In a cleaning robot, air leaves the dust container downward, runs through an open chassis channel and rises into a fan; this part closes the channel. From the fan inlet's axis (x left, y rearward) and the part's underside, the channel's rim has corners at (−38.6, −59), (42, −59), (42, −36), (20, 12), (11, 21) and (−38.6, 21), with a 2 mm gasket squeezed to 1.4. The inlet is 30 across and 4.4 up; the container's outlet, 5 up, spans x −36 to 37, y −51.8 to −45.2; foam gaskets glued on this part seal both, a ring 32 inside, 44 outside and 2 thick round the inlet, and a frame 3 thick round the outlet, which reaches from x −40 to 41 and y −55.8 to −42; 2.9 mm screws through the fan's feet stand at (42.5, 8) and (−33, 28), and a 2.2 mm screw boss at (0, −62). The feet rest 3 up. The bay needs a rear wall 40 high, between the container at y −42 and the fan at −36.5; a door hook 8 wide at x −29 hangs behind the container to 28 up. Suction reaches 4,500 Pa; 100,000 yearly.

With the container's inlet blocked, suction pulls on about 3,700 mm² of cover with 17 N, so a flat plate 3 mm thick in PC-ABS is enough and the load presses it onto its gasket. It is moulded, because the bay's rear wall can then rise from the same piece.

The plate covers the channel's rim and has two openings, a slot of 73 × 6.6 mm under the container and a 32 mm hole under the fan. The two fan screws pass through it, so the fan's feet clamp its rear. One sunk screw on a small tongue holds the front, where a raised head would come within 0.2 mm of the container.

The wall is 3.1 mm thick at its foot and stands 0.5 mm behind the container and 1.9 ahead of the fan. A notch in its top edge, 14 mm wide, ends 1.2 mm below the door's hook. Plate and wall draw straight up, and the mould parts in the plate.

CAD program (OpenSCAD, mm):

```openscad
// Duct cover. x points left and y rearward; the fan inlet's axis stands at (49, 106), and the underside lies at z = 28.

$fn = 96;
eps = 0.01;

DRAFT = 1;
RIB_DRAFT = 0.6;
DECK_Z = 71.5;
BAY_Z = 68.2;
BIN_X = 94;
BIN_Y = [16.2, 64];
DOOR_LATCH_X = 20;
DOOR_CATCH = 12;
TANK_X = 5;
OUTLET = [13, 86, 54.2, 60.8];
FAN_AT = [49, 106];
FAN_EARS = [[91.5, 114], [16, 134]];
FAN_INLET_D = 32;
DUCT_Z = 28;
DUCT_TOP = 31;
DUCT_SCREW = [49, 44];
DUCT_SEAT_Z = 29.4;
SMALL = [1.8, 2.4, 5];
LARGE = [2.4, 3.2, 6.4];

DOOR_TOP = DECK_Z - 0.05;

plan = [
    [TANK_X + 3.3, 47],
    [DUCT_SCREW[0] - 7, 47],
    [DUCT_SCREW[0] - 3, 40.2],
    [DUCT_SCREW[0] + 3, 40.2],
    [DUCT_SCREW[0] + 7, 47],
    [BIN_X - 0.5, 47],
    [BIN_X - 0.5, 68],
    [96, 112, 2],
    [93, 119, 3],
    [62, 129],
    [17, 139, 3],
    [TANK_X + 3.3, 135, 2]
];

function xy(c) = [c[0], c[1]];
function unit(v) = v / norm(v);

// The arc of radius r that rounds the convex corner p between a and b, counterclockwise.
function arc(a, p, b, r) =
    let (
        u = unit(a - p),
        v = unit(b - p),
        angle = acos(u * v),
        centre = p + unit(u + v) * r / sin(angle / 2),
        start = p + u * r / tan(angle / 2) - centre,
        from = atan2(start[1], start[0]),
        sweep = 180 - angle,
        steps = ceil($fn * sweep / 360)
    )
    [for (i = [0 : steps])
        centre + r * [cos(from + sweep * i / steps), sin(from + sweep * i / steps)]];

// A polygon, counterclockwise; a third number rounds that corner.
module outline(corners) {
    n = len(corners);
    polygon([
        for (i = [0 : n - 1])
            let (c = corners[i])
            each len(c) > 2
                ? arc(xy(corners[(i + n - 1) % n]), xy(c), xy(corners[(i + 1) % n]), c[2])
                : [c]
    ]);
}

module rounded_rect(x0, x1, y0, y1, r) {
    offset(r = r) offset(delta = -r)
        translate([x0, y0]) square([x1 - x0, y1 - y0]);
}

// The rectangle at the height wide, leaning in toward the height narrow.
module drafted(x0, x1, y0, y1, wide, narrow, draft = DRAFT) {
    size = [x1 - x0, y1 - y0];
    height = abs(narrow - wide);
    lean = 2 * height * tan(draft);
    translate([(x0 + x1) / 2, (y0 + y1) / 2, wide])
        mirror([0, 0, narrow < wide ? 1 : 0])
            linear_extrude(height = height, scale = [1 - lean / size[0], 1 - lean / size[1]])
                square(size, center = true);
}

module rod(at, d, z0, z1) {
    translate([at[0], at[1], z0]) cylinder(d = d, h = z1 - z0);
}

difference() {
    union() {
        translate([0, 0, DUCT_Z])
            linear_extrude(height = DUCT_TOP - DUCT_Z) outline(plan);
        // the bay's rear wall
        drafted(TANK_X + 3.3, BIN_X - 0.5, BIN_Y[1] + 0.5, BIN_Y[1] + 3.6, DUCT_TOP, BAY_Z, RIB_DRAFT);
    }

    // room for the door's hook
    drafted(DOOR_LATCH_X - 7, DOOR_LATCH_X + 7, BIN_Y[1] - 6, BIN_Y[1] + 6,
            BAY_Z + eps, DOOR_TOP - DOOR_CATCH - 4.5);

    translate([0, 0, DUCT_Z - eps])
        linear_extrude(height = DUCT_TOP - DUCT_Z + 2 * eps)
            rounded_rect(OUTLET[0], OUTLET[1], OUTLET[2], OUTLET[3], 1.5);
    rod(FAN_AT, FAN_INLET_D, DUCT_Z - eps, DUCT_TOP + eps);

    rod(DUCT_SCREW, SMALL[1], DUCT_Z - eps, DUCT_TOP + eps);
    rod(DUCT_SCREW, 4.6, DUCT_SEAT_Z, DUCT_TOP + eps);
    for (ear = FAN_EARS)
        rod(ear, LARGE[1], DUCT_Z - eps, DUCT_TOP + eps);
}
```
